The rear of a stepper motor needs a cover that holds its bearing and lets the leads out. From the stator's end face and axis: the stator has a 35.2 mm bore, in which the rotor runs with a 0.1 mm gap and ends 2 mm inside the face, and a 56.6 mm square body. The motor's mounting screws lie 23.57 mm from both centre lines and are reached from behind, so the body's corners are cut back to 19.8 mm from those lines. Windings and a circuit board stand 7.2 mm high, around a 36.8 mm round opening and within an octagon 24.9 mm to each flat; at the top an 11 mm wide tongue of the board reaches 28.1 mm from the axis. The 22 × 7 mm bearing starts at 2 mm, must slide, and is pushed forward by a wave washer that needs 1 mm. An 8 mm shaft passes out, and must stand 15 mm clear at 12 mm from the stator. Four M3 tie screws with heads 5.4 mm across and 2.4 mm high pass at 16 and 24 mm from the centre lines: seen from behind, one lies 16 mm right and 24 mm up, and the others follow at quarter turns. A cable cover is fixed on top by M2.5 screws 12 mm to each side, 3.5 mm from the stator. 10,000 a year.

Bearing and stator bore must share one axis to within a fraction of the 0.1 mm gap. So a 35.17 mm spigot enters the bore, turned in one holding with the 22.01 mm bearing seat. The tie screws only clamp.

Die-cast A380 gives the hollow, the window and the boss in one shot, with 0.4 mm of stock on the turned faces.

- **Seat:** 2 to 10 mm deep, which is 7 mm of bearing and 1 mm for the wave washer. Its 0.01 mm of play lets the washer move the outer ring.
- **Room:** an octagon 25.4 mm to each flat and 8.5 mm deep, 1.3 mm over the board's fixings.
- **Window:** 13 mm wide and 9 mm deep in the top wall, so the tongue has about 0.75 mm on each side after draft.
- **Tie screws:** 3.3 mm holes with counterbores 5.8 mm across and 2.6 mm deep, so the heads lie below the end face.
- **Cable cover:** two M2.5 threads in the top wall.

The model, in build123d:

```python
"""Rear cap."""

from math import cos, pi, radians, sin, tan
from build123d import *

frame = 57
lead_in, edge_break = 0.5, 0.3
slip = 0.03
wall_draft, core_draft = 1, 2
out_flange_t = 9.5
housing_l = 47
in_flange_t = 5.5
body = 56.6
front_cap_l, stack_l, rear_cap_l = 11, 33, 12
flat_half, ledge_at, recess_at, recess_r = 18.9, 26.4, 19.8, 3.5
tie_at = (16, 24)
tie_hole = 3.3
tie_cbore, tie_cbore_h = 5.8, 2.6
rear_edge_r = 0.25
cast_stock, cast_r = 0.4, 0.7  # stock on the faces that are turned, inside corners
cavity_flat = 25.4
cavity_r = 4
rear_cavity_h = 8.5
cap_spigot_h, cap_spigot_wall, cap_boss_wall = 1, 2, 2.2
cap_shaft_hole, cap_relief_d, cap_relief_h = 9, 16, 0.5
window_w, window_h, hood_drill_l = 13, 9, 6.5
poles = 8
rotor_d = 35
air_gap = 0.1
core_l = 13
magnet_t = 3
motor_bearing_d = 22
motor_bearing_w = 7
bearing_play = 0.01
spacer_l = 4
wave_room = 1
hood_at = 109.5
hood_screw = 2.5
hood_screw_y = 12
swing_d = 1.42 * frame
pole_angles = [360 * k / poles for k in range(poles)]
quarters = (0, 90, 180, 270)
stator_bore = rotor_d + 2 * air_gap
in_flange_at = out_flange_t + housing_l
motor_at = in_flange_at + in_flange_t
stack_at = motor_at + front_cap_l
rear_cap_at = stack_at + stack_l
core_inset = (stack_l - 2 * core_l - magnet_t) / 2
seat_mouth = spacer_l - core_inset  # depth of a motor bearing below its cap's rim
rear_seat = seat_mouth + motor_bearing_w + wave_room


def polar(r, angle):
    return r * cos(radians(angle)), r * sin(radians(angle))


def turned(point, angle):
    c, s = polar(1, angle)
    return point[0] * c - point[1] * s, point[0] * s + point[1] * c


tie_points = [turned(tie_at, a) for a in quarters]


def chamfered(corners):
    """Corners (diameter, z) or (diameter, z, chamfer) of a closed half section, with the chamfers cut in."""
    out = []
    for before, corner, after in zip(corners[-1:] + corners[:-1], corners, corners[1:] + corners[:1]):
        here = Vector(corner[0] / 2, corner[1])
        if len(corner) == 2:
            out.append(corner)
            continue
        for other in (before, after):
            p = here + (Vector(other[0] / 2, other[1]) - here).normalized() * corner[2]
            out.append((2 * p.X, p.Y))
    return out


def half_section(*corners):
    with BuildSketch(Plane.XZ) as section:
        Polygon(*[(d / 2, z) for d, z in chamfered(list(corners))], align=None)
    return section.sketch


def rounded(corners, plane=Plane.XY):
    """A polygon of corners (x, y) or (x, y, radius)."""
    with BuildSketch(plane) as outline:
        Polygon(*[c[:2] for c in corners], align=None)
        for r in sorted({c[2] for c in corners if len(c) == 3}):
            wanted = [Vector(c[:2]) for c in corners if c[2:] == (r,)]
            fillet([v for v in outline.vertices() if any((Vector(v) - w).length < 1e-5 for w in wanted)], r)
    return outline.sketch


def drafted(outline, height, angle):
    """A sketch parallel to XY, extruded up or down and narrowed on the way by the draft angle."""
    with BuildPart() as prism:
        extrude(outline, abs(height), dir=(0, 0, height))
        base = Plane((0, 0, outline.vertices()[0].Z), z_dir=(0, 0, height))
        draft([f for f in prism.faces() if abs(f.normal_at().Z) < 0.5], base, angle)
    return prism.part


def body_corners():
    """The motor's section: four flats between stepped, hollow corners that clear the mounting screws."""
    eighth = [(body / 2, flat_half, 1.2), (ledge_at, flat_half, 0.3), (ledge_at, recess_at, 0.5)]
    quarter = eighth + [(recess_at, recess_at, recess_r)] + [(y, x, r) for x, y, r in eighth[::-1]]
    return [(*turned(c, a), c[2]) for a in quarters for c in quarter]


def octagon(flat, r, plane=Plane.XY):
    return rounded([(*polar(flat / cos(pi / poles), a + 180 / poles), r) for a in pole_angles], plane)


def hollow_out(rim, way, depth, seat_floor, end):
    """What the die forms inside an end cap whose rim lies at z = rim and whose floor lies toward way: room for the windings, spigot ring, bearing boss and cored seat."""
    lean = 2 * tan(radians(core_draft))
    top, floor, mouth, cast_floor = rim - way * cap_spigot_h, rim + way * depth, rim + way * seat_mouth, seat_floor - way * cast_stock
    ring_out, ring_in, ring_h = stator_bore + 2 * cast_stock, stator_bore - 2 * cap_spigot_wall, depth + cap_spigot_h
    boss_out, cored, relief = motor_bearing_d + 2 * cap_boss_wall, motor_bearing_d - 2 * cast_stock, seat_floor + way * cap_relief_h
    with BuildPart() as room:
        add(drafted(octagon(cavity_flat, cavity_r, Plane.XY.offset(rim - way * cast_stock)), way * (depth + cast_stock), core_draft))
        revolve(half_section((ring_out, top), (ring_out + lean * ring_h, floor), (ring_in - lean * ring_h, floor), (ring_in, top)), Axis.Z, mode=Mode.SUBTRACT)
        revolve(half_section((0, mouth), (boss_out, mouth), (boss_out + lean * abs(floor - mouth), floor), (0, floor)), Axis.Z, mode=Mode.SUBTRACT)
        fillet(room.edges().filter_by_position(Axis.Z, floor - 0.01, floor + 0.01), cast_r)
        revolve(half_section((0, mouth), (cored, mouth), (cored - lean * abs(cast_floor - mouth), cast_floor, cast_stock), (cap_relief_d + 1, cast_floor), (cap_relief_d, relief),
                             (cap_shaft_hole + lean * abs(end - relief), relief), (cap_shaft_hole, end), (0, end)), Axis.Z)
    with BuildPart() as crown:
        revolve(half_section((ring_out, top), (ring_out + lean * (cap_spigot_h - cast_stock), rim - way * cast_stock), (ring_in - lean * (cap_spigot_h - cast_stock), rim - way * cast_stock), (ring_in, top)), Axis.Z)
    return room.part, crown.part


def rim_cut(rim, way):
    """The turned spigot, which enters the stator's bore, and the rim face."""
    spigot, top = stator_bore - slip, rim - way * cap_spigot_h
    return [(spigot - 2 * edge_break, top), (spigot, top + way * edge_break), (spigot, rim), (swing_d, rim), (swing_d, top)]


def seat_cut(mouth, floor):
    """The outer ring slides in its seat, so that the wave washer can preload both bearings."""
    way, seat_d = 1 if floor > mouth else -1, motor_bearing_d + bearing_play
    return [(seat_d + 2 * lead_in, mouth), (seat_d, mouth + way * lead_in), (seat_d, floor), (cap_relief_d, floor), (cap_relief_d, mouth)]


def rear_cap_outside():
    with BuildPart() as cap:
        add(drafted(rounded(body_corners(), Plane.XY.offset(-cast_stock)), rear_cap_l + cast_stock, wall_draft))
        fillet(cap.faces().sort_by(Axis.Z)[-1].edges(), rear_edge_r)
    return cap.part


def rear_cap_casting():
    room, crown = hollow_out(0, 1, rear_cavity_h, rear_seat, rear_cap_l)
    with BuildPart() as cap:
        add(rear_cap_outside())
        add(room, mode=Mode.SUBTRACT)
        # The leads leave through a window in the top wall
        with BuildSketch(Plane.XY.offset(-cast_stock)):
            with Locations((0, body / 2 - 1)):
                Rectangle(window_w, 8)
        extrude(amount=window_h + cast_stock, taper=core_draft, mode=Mode.SUBTRACT)
        add(crown)
    return cap.part


hood_holes = [(x, body / 2, hood_at - rear_cap_at) for x in (-hood_screw_y, hood_screw_y)]

with BuildPart() as cap:
    add(rear_cap_casting())
    for cut in (rim_cut(0, 1), seat_cut(seat_mouth, rear_seat)):
        revolve(half_section(*cut), Axis.Z, mode=Mode.SUBTRACT)
    with Locations([(*p, rear_cap_l) for p in tie_points]):
        CounterBoreHole(tie_hole / 2, tie_cbore / 2, tie_cbore_h)
    with Locations([Location(p, (-90, 0, 0)) for p in hood_holes]):
        Hole(hood_screw / 2, hood_drill_l)

result = cap.part
```
